Between a robot's shoulders and its turning head you can see the neck drive. Cover it with a fixed round neck, and keep dust from falling in at the top.

Zero is the top of a steel plate of 76 mm radius, centred on the neck's axis. It offers three M3 threads at (0, −60), (−45, 40) and (45, 40). A motor on the plate reaches out to radius 70.8 up to 40 mm height. The shoulders have an opening of 76 mm radius; its upper edge lies about 13 mm high at front and rear, and 21 mm at the sides.

The head's underside has a round opening of 76.3 mm radius; its edge lies between about 80 and 100 mm high as the head turns. Inside the head, a metal floor sweeps at 116 mm. The head must never rub. Only hands load this piece. Grey, 500 a year.

The neck has to fit between a motor at radius 70.8 and openings at about 76, so it is a thin tube with little room for draft. I mould it in grey ABS, which needs no paint.

It is 106 mm high. That takes its top edge at least about 5 mm into the head as a dust lip, and leaves 10 mm below the turning floor.

The tube widens upward, so that the core draws out at the top. Outside it goes from radius 74.1 to 75.2, which leaves about 1 mm to the head's opening. The bore starts at 71.3, half a millimetre outside the motor's furthest position, and opens by about 1 degree. The wall thins from 2.8 to 2 mm.

Three lugs, 2.5 mm thick and 16 mm wide, reach inward at the foot to the M3 threads. The screws are hidden once the head is on.

The model, in FreeCAD:

```python
"""Neck sleeve. A tube on three lugs; the head overlaps it as a dust lip."""

import math
import FreeCAD as App
import Part
from FreeCAD import Vector

MOULD_WALL = 2.5
NECK_R = 75
NECK_TOP = 1232
NECK_PLATE_Z = 1122
NECK_PLATE_T = 4
SLEEVE_SCREWS = [(0, -60), (-45, 40), (45, 40)]
CLEAR = {2: 2.4, 3: 3.4, 4: 4.5, 5: 5.5, 6: 6.6, 8: 9, 10: 10.5}


def tan(degrees):
    return math.tan(math.radians(degrees))


def holes(points, d, depth):
    """Round holes that run up from z = 0."""
    return [Part.makeCylinder(d / 2, depth, Vector(x, y, 0)) for x, y in points]


SLEEVE_Z = NECK_PLATE_Z + NECK_PLATE_T
SLEEVE_H = NECK_TOP - SLEEVE_Z
SLEEVE_FOOT_R = NECK_R + 0.2 - SLEEVE_H * tan(0.6)

height, foot, bore = SLEEVE_H, SLEEVE_FOOT_R, SLEEVE_FOOT_R - 2.8
sleeve = Part.makeCone(foot, NECK_R + 0.2, height).cut(
    Part.makeCone(bore, bore + height * tan(1.05), height)
)

lugs = []
for x, y in SLEEVE_SCREWS:
    reach = math.hypot(x, y)
    lug = Part.makeBox(foot - 1.5 - reach + 8, 16, MOULD_WALL, Vector(reach - 8, -8, 0))
    uprights = [e for e in lug.Edges if e.BoundBox.ZLength > MOULD_WALL / 2]
    lug = lug.makeFillet(1, uprights)
    lug.rotate(Vector(0, 0, 0), Vector(0, 0, 1), math.degrees(math.atan2(y, x)))
    lugs.append(lug)

sleeve = sleeve.multiFuse(lugs).removeSplitter()
sleeve = sleeve.cut(holes(SLEEVE_SCREWS, CLEAR[3], MOULD_WALL))

result = sleeve
Part.show(result)
```
